- A handle by which one hand raises and lowers the hinged lid of a hot water bath.
- It stands on the outside of the lid's right wall, near the front. The wall is 4 mm plastic, leaning 3° inward, with a 6.6 mm hole. The inside of the hole can be reached with a tool.
- Datum: the wall's outer face, on the hole's axis. The axis is 52 mm above the tank's rim, and a flat deck lies just below the rim.
- Load: up to 20 N across the handle, anywhere along its length.
- Steam warms the lid to nearly 90 °C. The handle must stay comfortable to bare or gloved fingers, and is wiped with detergent.
- 1,000 a year.

Bare fingers hold this beside a steaming lid, so it is plastic, which conducts little heat. Acetal turns cleanly from bar, and at 1,000 a year a round handle doesn't earn a mould.

It is 54 mm long, room for about three fingers. The outline is one shallow arc: 17 mm across at the wall, 22 mm at the fullest point and 20 mm near the end, where a 1.5 mm chamfer takes off the edge. Under the fullest part about 44 mm stays free above the deck for the fingers.

An M6 thread, 16 mm deep in a 19 mm hole, takes a screw from inside the lid, so no screw head meets the hand. The worst case is 20 N at the tip: 20 x 54 = 1,080 N mm. The handle tips about the edge of its foot, 8.5 mm from the axis, so the screw is pulled with 1,080 / 8.5 = 127 N. The long thread spreads that over soft material.

CAD program (FreeCAD, mm):

```python
"""Grip."""

import FreeCAD as App
import Part
from FreeCAD import Vector

GRIP_L = 54
GRIP_ROOT = 17
GRIP_BELLY = 22
GRIP_END = 20
GRIP_TAP = 16
GRIP_ARC = (
    Vector(GRIP_ROOT / 2, 0, 0),
    Vector(GRIP_BELLY / 2, 0, 0.6 * GRIP_L),
    Vector(GRIP_END / 2, 0, GRIP_L - 1.5),
)

arc = Part.Arc(*GRIP_ARC).toShape()
outline = Part.makePolygon([
    GRIP_ARC[2],
    Vector(GRIP_END / 2 - 1.5, 0, GRIP_L),
    Vector(0, 0, GRIP_L),
    Vector(0, 0, 0),
    GRIP_ARC[0],
])
profile = Part.Face(Part.Wire([arc] + outline.Edges))
grip = profile.revolve(Vector(0, 0, 0), Vector(0, 0, 1), 360)
grip = grip.cut(Part.makeCylinder(3, GRIP_TAP))  # M6
grip = grip.cut(Part.makeCylinder(2.5, GRIP_TAP + 3))

result = grip
Part.show(result)
```
